A depalletizing robot stands on a welded steel riser, and this part closes the riser's tube (610 mm outside, 10 mm wall) and carries the robot. From the tube's axis, the robot's three feet sit on a 255 mm radius, 120° apart, each held by two M16 screws of class 12.9, 38 mm apart, that reach 27 mm below the foot; two 24 mm guide sleeves, around the screws at (−144, 211) and (−144, −211) mm, enter by 6 mm to place it. The arm can tip its foot with 8 kN m, indoors on a warehouse floor, and 300 are needed a year.

Tipping pulls hardest on one foot: 2 × 8,000/(3 × 0.255) = 21 kN, or 10.5 kN a screw. The threads go straight into the plate, so no nuts are needed inside the closed riser. A 30 mm S235 plate, ground to 29.7 mm, takes the screws' full 27 mm. Where a guide sleeve's seat and its drill point use up 9 mm, about 18 mm of thread is left, 1.1 times the diameter. Less the screw's point, 16 mm bear, with 44 mm² of S235 to shear in each: 16 × 44 × 216 N/mm² = 150 kN. That is ample for the load, but hardly more than the 140 kN that a class 12.9 screw pulls at its full torque. All six screws must therefore be tightened to 200 N m only, as for class 8.8, which still clamps with nearly 80 kN each.

The plate is plasma-cut to 600 mm. That is 10 mm less than the tube, so a 5 mm ledge of the wall stays free all round for the fillet weld. A 200 mm hole in the middle saves 7 kg.

Welding pulls a plate out of flat. The top is therefore ground afterwards, and only then are the six M16 holes and the two reamed sleeve seats made, in a jig.

The part in FreeCAD (millimetres):

```python
"""Riser top."""

import math

import FreeCAD as App
import Part
from FreeCAD import Vector

CENTRE = (0, 0)
JIG_POINT = 118


def polar(radius, angle, about=CENTRE):
    return (about[0] + radius * math.cos(math.radians(angle)), about[1] + radius * math.sin(math.radians(angle)))


def reamed(spot, size, depth, drill_point):
    """The reamed bore with the drilled hole and its tip below, down from z = 0."""
    r, drill_r = size / 2, (size - 0.2) / 2
    deep = depth + 0.5
    tip = drill_r / math.tan(math.radians(drill_point / 2))
    profile = [(0, 2), (r, 2), (r, -depth), (drill_r, -depth), (drill_r, -deep), (0, -deep - tip)]
    corners = [Vector(x, 0, z) for x, z in profile]
    face = Part.Face(Part.makePolygon(corners + corners[:1]))
    return face.revolve(Vector(0, 0, 0), Vector(0, 0, 1), 360).translated(Vector(*spot, 0))


FEET = (0, 120, 240)
FOOT_R = 255
FOOT_SCREW_Y = 19
FOOT_HOLES = [polar(s * FOOT_SCREW_Y, a + 90, polar(FOOT_R, a)) for a in FEET for s in (1, -1)]
SLEEVE_D = 24
SLEEVE_DOWN = 6
SLEEVE_HOLES = [FOOT_HOLES[2], FOOT_HOLES[5]]
RISER_TOP = (600, 200, 29.7)

outside, hole, thickness = RISER_TOP
part = Part.makeCylinder(outside / 2, thickness, Vector(0, 0, -thickness))
part = part.cut(Part.makeCylinder(hole / 2, thickness + 2, Vector(0, 0, -thickness - 1)))

# guide sleeves
for spot in SLEEVE_HOLES:
    part = part.cut(reamed(spot, SLEEVE_D, SLEEVE_DOWN, JIG_POINT))

# robot: M16, tapped through
for spot in FOOT_HOLES:
    part = part.cut(Part.makeCylinder(16 / 2, thickness + 4, Vector(*spot, -thickness - 2)))

result = part
Part.show(result)
```
